Two of these go on the front of a 10.5 kg rack controller, to pull it out and to steady it when carried. That makes 20 a year. Count on 60 N each, in any direction.

Each is held from behind by two M5 x 16 screws, 105 mm apart, one above the other. The screws first pass a 0.6 mm washer, 1.2 mm of steel at the lower screw or 2.4 at the upper, and the 3 mm aluminium panel, which has 5.5 mm holes. So 10 to 11.2 mm of screw is left for you. The ends bear straight on the panel.

Four fingers must fit behind it, and it may stand out no more than 45 mm.

A plain bow of 8 mm S235 rod does this: bent, drilled and tapped at both ends in a jig, then powder coated with the threads masked.

The rod's centreline stands 35 mm out, so the handle reaches 39 mm and leaves 31 mm behind it. Between the legs there are 97 mm, enough for four fingers.

The threads are 14 mm deep, beyond the 11.2 mm that the lower screw reaches, so the screws clamp before they bottom. The bends have a 10 mm centreline radius, which leaves 25 mm of straight leg. The 16.5 mm core hole therefore ends before the bend.

The weakest section is the tapped leg, 8 mm outside and 5 inside. With 30 N on each leg, 35 mm out, it carries 1,050 / 42.6 = 25 MPa, about a tenth of the steel's yield.

The part in FreeCAD (millimetres):

```python
"""Handle."""

import math
import FreeCAD as App
import Part
from FreeCAD import Vector

TAP_DRILL = {3: 2.5, 4: 3.3, 5: 4.2, 6: 5.0}
HANDLE_SPAN = 105
HANDLE_OUT = 35
HANDLE_D = 8
HANDLE_R = 10
HANDLE_TAP = 14
DRILL_PAST = 2.5  # blind holes are drilled this far past their thread


def blind_tap(m, depth, drilled):
    """The room of a blind tapped hole below z = 0: thread, core hole and drill point."""
    core = TAP_DRILL[m] / 2
    down = Vector(0, 0, -1)
    thread = Part.makeCylinder(m / 2, depth, Vector(0, 0, 0), down)
    hole = Part.makeCylinder(core, drilled, Vector(0, 0, 0), down)
    point = Part.makeCone(core, 0, core * math.tan(math.radians(20)), Vector(0, 0, -drilled), down)
    return thread.multiFuse([hole, point]).removeSplitter()


half = HANDLE_SPAN / 2
bend = HANDLE_R * math.sqrt(0.5)
low = HANDLE_OUT - HANDLE_R
side = half - HANDLE_R
path = Part.Wire([
    Part.LineSegment(Vector(0, -half, 0), Vector(0, -half, low)).toShape(),
    Part.Arc(Vector(0, -half, low), Vector(0, -side - bend, low + bend), Vector(0, -side, HANDLE_OUT)).toShape(),
    Part.LineSegment(Vector(0, -side, HANDLE_OUT), Vector(0, side, HANDLE_OUT)).toShape(),
    Part.Arc(Vector(0, side, HANDLE_OUT), Vector(0, side + bend, low + bend), Vector(0, half, low)).toShape(),
    Part.LineSegment(Vector(0, half, low), Vector(0, half, 0)).toShape(),
])
profile = Part.Wire([Part.Circle(Vector(0, -half, 0), Vector(0, 0, 1), HANDLE_D / 2).toShape()])
handle = path.makePipeShell([profile], True, False)

for s in (-1, 1):
    room = blind_tap(5, HANDLE_TAP, HANDLE_TAP + DRILL_PAST)
    room.rotate(Vector(0, 0, 0), Vector(1, 0, 0), 180)
    room.translate(Vector(0, s * half, 0))
    handle = handle.cut(room)

result = handle
Part.show(result)
```
